Mud and hands must be kept from the outer side of a robot's right track, yet the guard has to come off quickly for a track change; ten are needed a year. Taking x outward from the robot's centre, y forward from the mast axis and z up from the ground, the track's edge is at x 363 and the fender above ends in a 45° chamfer from (349, 350) to (381, 318), 1.9 mm thick, from y -401 to 272. The chamfer has M5 screw holes on its middle line at y -350, -160, 30 and 220, and 90 × 5 mm air slots 12 mm further down at y -226, -58 and 110, which must stay open; a trim piece fills the space under the fender from y -399 to -389, a bonded edge guard will cover the rear edge, and nothing may hang lower than z 120.

Four screws from outside are the quickest release, so the guard hangs from a flange under the fender's chamfer. It is laser cut from 1.9 mm S235, bent once by 45° and powder coated.

- The flange is 36 mm deep and holds M5 self-clinching nuts, so nobody has to reach behind it with a spanner.
- It repeats the fender's three slots, which keeps the air path open.
- It starts at y -386, 3 mm ahead of the trim piece; only the upright web continues to the rear end.
- The web's inner face is at x 379, 16 mm outside the track.
- The lower edge is at z 145. Both lower corners are cut away at a slant, the front one from y 110 up to z 300.
- One 8 mm hole goes through the web.
- The skirt doesn't keep hands from the whole track. Most of the drive sprocket, centred at y 302, and of the rear idler, centred at y -440, and everything below z 145 stay open and can draw a hand in. No skirt that ends above z 120 can close all of this, so the web carries a warning sign against hand crushing (ISO 7010 W024), 100 mm high, and nobody may reach in unless the stop button is pressed and the track stands still, which takes up to 1.2 s. The sign is a weatherproof self-adhesive film, stuck on the web's outer face after powder coating. Its middle is at y -69 and z 230, halfway between sprocket and idler and clear of the bend and the 8 mm hole. It only warns; the openings remain.

The model, in CadQuery:

```python
"""Right skirt."""

import math
import cadquery as cq

GAUGE_14 = 1.9
CLINCH = {4: (5.4, 7.9, 2), 5: (6.4, 8.7, 2), 6: (8.7, 11, 4), 8: (10.5, 12.7, 5.5)}  # self-clinching nuts: hole, body, height
DECK_Z = 312
FENDER_Z = 350
DECK_Y, VALLEY_X, FENDER_X, SKIRT_X, SKIRT_Z = (-401, 272), 185, 349, 381, 145
SKIRT_REAR, SKIRT_FRONT = [(DECK_Y[0], 178), (-345, SKIRT_Z)], [(110, SKIRT_Z), (DECK_Y[1], 300)]
SKIRT_HOLE = (73, 160)
TRIM_T = 10
SKIRT_FLANGE, SKIRT_SCREWS = 36, [(y, 0) for y in (-350, -160, 30, 220)]  # each skirt is screwed under its fender's chamfer, and comes off for a change of track
VENT_SLOT = (90, 5)
EAVES_VENTS = [(y, -12) for y in (-226, -58, 110)]  # the slots keep clear of the bend

FENDER = [(VALLEY_X, DECK_Z), (VALLEY_X + FENDER_Z - DECK_Z, FENDER_Z), (FENDER_X, FENDER_Z), (SKIRT_X, FENDER_Z - SKIRT_X + FENDER_X)]
EAVES = cq.Plane(((FENDER[2][0] + FENDER[3][0]) / 2, 0, (FENDER[2][1] + FENDER[3][1]) / 2), (0, 1, 0), (1, 0, 1))  # the right fender's chamfer


def eaves_openings(depth, hole):
    """The slots and screw holes that a fender's chamfer shares with its skirt."""
    slots = cq.Workplane(EAVES).pushPoints(EAVES_VENTS).slot2D(*VENT_SLOT).extrude(-depth)
    screws = cq.Workplane(EAVES).pushPoints(SKIRT_SCREWS).circle(hole / 2).extrude(-depth)
    return slots.union(screws)


def make_right_skirt():  # the warning sign on the web's outer face, middle at y -69 and z 230, is a film and has no shape here
    crease, reach, start = FENDER[3][1] - GAUGE_14 * math.sqrt(2), SKIRT_FLANGE / math.sqrt(2), DECK_Y[0] + TRIM_T + 5  # the flange starts ahead of the fender's trim
    inner_x, inner_crease = SKIRT_X - GAUGE_14, crease - GAUGE_14 * math.tan(math.radians(22.5))
    step = GAUGE_14 / math.sqrt(2)
    middle = (start + DECK_Y[1]) / 2

    # bent sheet: flange and web
    skirt = (
        cq.Workplane("XZ", origin=(0, DECK_Y[1], 0))
        .polyline([
            (SKIRT_X - reach, crease + reach),
            (SKIRT_X, crease),
            (SKIRT_X, SKIRT_Z),
            (inner_x, SKIRT_Z),
            (inner_x, inner_crease),
            (SKIRT_X - reach - step, crease + reach - step),
        ])
        .close()
        .extrude(DECK_Y[1] - start)
        .edges(cq.selectors.NearestToPointSelector((SKIRT_X, middle, crease)))
        .fillet(2 * GAUGE_14)
        .edges(cq.selectors.NearestToPointSelector((inner_x, middle, inner_crease)))
        .fillet(GAUGE_14)
    )

    # the web runs on behind the flange
    tail = cq.Workplane("XY", origin=(inner_x, DECK_Y[0], SKIRT_Z)).box(
        GAUGE_14, start - DECK_Y[0], crease - 2 * GAUGE_14 - SKIRT_Z, centered=False
    )
    skirt = skirt.union(tail)

    for edge, y in zip((SKIRT_REAR, SKIRT_FRONT), DECK_Y):
        skirt = skirt.cut(cq.Workplane("YZ").polyline([*edge, (y, SKIRT_Z)]).close().extrude(SKIRT_X + 1))

    skirt = skirt.cut(eaves_openings(3 * GAUGE_14, CLINCH[5][0]))
    return skirt.cut(cq.Workplane("YZ").pushPoints([SKIRT_HOLE]).circle(8 / 2).extrude(SKIRT_X + 1))


result = make_right_skirt()
```
